A hydraulic motor's piston rod ends 106 mm short of the pump coupling that it drives. This part bridges the gap. Distances are down from the rod's end face.
- Rod: 60.5 mm across at its end, with a 1-1/4-12 thread 41 mm deep.
- Coupling: 1-1/4-12 female, seating on a shoulder at 106 mm. Fitting it must not turn the joint above.
- Drip cover: its collar, 50.9 mm bore and 3.1 mm wall, sits from 2.2 to 19.2 mm. It seals on a 46.2×2.65 O-ring centred at 6.8 mm, and a 10-24 screw, 9.5 mm long, holds it at 14.5 mm.
- Load: 31.3 kN pull and 32.6 kN push, in turn, once a second. The upper joint must not open.
- Paint mist and weather.
- Quantity: 600 a year.

The load reverses every second, so the upper joint has to stay clamped. I turn the part from C45: a 50.8 mm bar with a 37 mm long stud at each end. Tightened to 400 N m, the upper stud pulls about 400 / (0.2 × 0.03175) = 63 kN, twice the working pull. Its weakest section is the 28.8 mm thread relief, 651 mm², which then bears 97 MPa. The push goes through the shoulders and not the threads.

Two flats, 44.5 mm across and 16 mm high, lie just above the lower shoulder. A spanner there holds the part while the coupling is tightened.

The body's 50.8 mm leaves the cover's collar 0.1 mm of play. The O-ring groove is 2.1 mm deep, which squeezes the 2.65 mm cord by about a fifth. The screw hole is tapped 9 mm deep. Zinc plating keeps off rust.

The model, in CadQuery:

```python
"""Rod end."""

from math import radians, tan
import cadquery as cq


class Thread:
    def __init__(self, d, pitch, drill):
        self.d = d
        self.pitch = pitch
        self.drill = drill


INCH = 25.4
EDGE = 1  # the usual chamfer
UNC_10 = Thread(4.826, INCH / 24, 3.8)
UNF_1_1_4 = Thread(31.75, INCH / 12, 29.766)
GLAND_DEPTH = 2.1
GLAND_W = 3.6
END_D, END_L, END_STUD, END_FLATS, END_FLAT_H = 50.8, 106, 37, 44.5, 16  # screwed to the rod, as piston, rod and end in one would be 417 mm long and the lathe takes 300 mm
COVER_GLAND_Z = -8.6
COVER_SCREW_Z = -14.5
COVER_TAP_DEPTH = 9


def turned(*points):
    """Revolves a half section, given as (diameter, z), about the z axis."""
    section = [(d / 2, z) for d, z in points]
    return cq.Workplane("XZ").polyline(section).close().revolve(360, (0, 0), (0, 1))


def point(d):
    """The length of a drill's point: 140 degrees."""
    return d / 2 * tan(radians(20))


def drill_depth(thread, depth):
    return round(depth + 2 * thread.pitch, 1)


def tapped(thread, depth, origin):
    """A tapped hole that runs from its origin along +y."""
    end_of_drill = drill_depth(thread, depth)
    return (
        cq.Workplane("XY", origin=origin)
        .polyline([
            (0, 0),
            (thread.d / 2, 0),
            (thread.d / 2, depth),
            (thread.drill / 2, depth),
            (thread.drill / 2, end_of_drill),
            (0, end_of_drill + point(thread.drill)),
        ])
        .close()
        .revolve(360, (0, 0), (0, 1))
    )


def relief(thread):
    """Diameter and width of the groove that ends an outside thread."""
    return round(thread.d - 1.4 * thread.pitch, 1), round(2 * thread.pitch, 1)


def lead_in(thread):
    return round(0.7 * thread.pitch, 1)


def threaded_end(thread, shoulder, tip):
    """An outside thread from a shoulder to its tip, with relief and chamfer."""
    (d, width), way, edge = relief(thread), 1 if tip > shoulder else -1, lead_in(thread)
    return turned((0, shoulder), (d, shoulder), (d, shoulder + way * width), (thread.d, shoulder + way * width),
                  (thread.d, tip - way * edge), (thread.d - 2 * edge, tip), (0, tip))


def flats(across, z0, height):
    """Two spanner flats that face along y."""
    return (
        cq.Workplane("XY", origin=(0, 0, z0))
        .pushPoints([(0, way * (across / 2 + 10)) for way in (-1, 1)])
        .rect(3 * across, 20)
        .extrude(height)
    )


gland_d = END_D - 2 * GLAND_DEPTH

end = (
    turned(
        (0, -END_L),
        (END_D - 2 * EDGE, -END_L),
        (END_D, -END_L + EDGE),
        (END_D, COVER_GLAND_Z),
        (gland_d, COVER_GLAND_Z),
        (gland_d, COVER_GLAND_Z + GLAND_W),
        (END_D, COVER_GLAND_Z + GLAND_W),
        (END_D, 0),
        (0, 0),
    )
    .union(threaded_end(UNF_1_1_4, 0, END_STUD))
    .union(threaded_end(UNF_1_1_4, -END_L, -END_L - END_STUD))  # takes the pump's coupling
    .cut(flats(END_FLATS, -END_L, END_FLAT_H))
    .cut(tapped(UNC_10, COVER_TAP_DEPTH, (0, -END_D / 2, COVER_SCREW_Z)))
)

result = end
```
